Where a robot's side wall is cut away for the wheel, a trim should hide the edge and line the opening. The cut-out has a 90.5 mm radius about a point 83 mm above the floor, and is split upright at its middle, with 0.5 mm left on each side, because the two cover shells come apart there. From 101 to 121 mm above the floor the wall is set back 3 mm. This trim is one half; 1,000 a year, and as many of the other hand. The tyre, 160 mm across with its axle 80 mm up, has its face 8 mm behind the wall's outside, and rises 7.3 mm. Shells lift by up to 45 mm and draw off lengthwise, past the tyre and past brackets that reach to 6 mm behind the wall, up to 121 mm above the floor. The trim ends 20 mm above the floor and may stand 7 mm proud.

A sloping rim with a collar behind it is a hollow, curved shape that bent sheet can't give, so it is moulded. ABS bonds well to plastic walls.

The rim stands 7 mm proud and slopes out to half-axes of 100 and 112 mm, so it covers the cut edge and is bonded round its border, except for the 20 mm of height where the wall is set back. The collar enters the opening with about 0.6 mm of play. Its inside radius of about 87 mm leaves about 10 mm over the tyre, and about 2.5 mm when the wheel has risen.

Above 124 mm the collar is 18 mm deep and lines the well. Below, it is only 5 mm deep. There it passes 3 mm outside the tyre's face and 1 mm outside the brackets when the shell comes off; a full-depth collar would catch on both.

The collar tapers for release from the mould, and its root has a 1.5 mm radius inside.

CAD program (CadQuery, mm):

```python
"""Arch flare mirrored."""

import math

import cadquery as cq

CLEARANCE = 20
PROUD = 7  # bumpers and arches stand out from the walls
WALL, SEAM = 3, 0.5  # SEAM: half the gap between the two shells, and the gap between neighbouring panels
ARCH_Z, ARCH_R, ARCH_A, ARCH_B, ARCH_DEEP = 83, 90, 100, 112, 18
ARCH_STEP_Z, ARCH_SHALLOW = 124, 5  # below this level the collar is shallow
MOULD_R = WALL / 2


def flare_body():
    """Outside of a wheel arch; z points out of the wall and y up, from the arch's centre."""
    rim = cq.Workplane("XY").ellipse(ARCH_A, ARCH_B).extrude(1)
    slope = (
        cq.Workplane("XY", origin=(0, 0, 1))
        .ellipse(ARCH_A, ARCH_B)
        .workplane(offset=PROUD - 1)
        .ellipse(ARCH_R, ARCH_R + 0.5)
        .loft()
    )
    return rim.union(slope)


def make_arch_flare():
    hollow = (
        cq.Workplane("XY")
        .ellipse(ARCH_A - 3.5, ARCH_B - 7)
        .workplane(offset=PROUD - WALL)
        .ellipse(ARCH_R + 1.5, ARCH_R + 3)
        .loft()
    )
    # the collar lines the wheel well
    base = cq.Vector(0, 0, -ARCH_DEEP)
    collar = cq.Solid.makeCone(ARCH_R - 0.5, ARCH_R, ARCH_DEEP + PROUD - WALL + 0.5, base)
    bore = cq.Solid.makeCone(ARCH_R - WALL, ARCH_R - WALL - 0.4, ARCH_DEEP + PROUD, base)
    flare = flare_body().cut(hollow).union(cq.Workplane(obj=collar)).cut(cq.Workplane(obj=bore))
    flare = (
        flare.edges("%CIRCLE")
        .filter(lambda e: abs(e.Center().z - PROUD + WALL) < 0.01)
        .fillet(MOULD_R)  # the collar's root
    )

    # the shells come off past the wheels and the cover brackets
    step = ARCH_STEP_Z - ARCH_Z
    draft = ARCH_DEEP * math.tan(math.radians(1))
    relief = (
        cq.Workplane("YZ")
        .polyline([
            (step, -ARCH_SHALLOW),
            (step + draft, -ARCH_SHALLOW - ARCH_DEEP),
            (step - 2 * ARCH_B, -ARCH_SHALLOW - ARCH_DEEP),
            (step - 2 * ARCH_B, -ARCH_SHALLOW),
        ])
        .close()
        .extrude(2 * ARCH_A, both=True)
    )

    # one half, from the seam down to the skirt's edge
    half = (
        cq.Workplane("XY")
        .center(-SEAM - ARCH_A, CLEARANCE - ARCH_Z + ARCH_B)
        .rect(2 * ARCH_A, 2 * ARCH_B)
        .extrude(ARCH_DEEP + 1, taper=1)
    )
    half = half.union(half.mirror("XY"))
    return flare.cut(relief).intersect(half)


result = make_arch_flare().mirror("YZ")
```
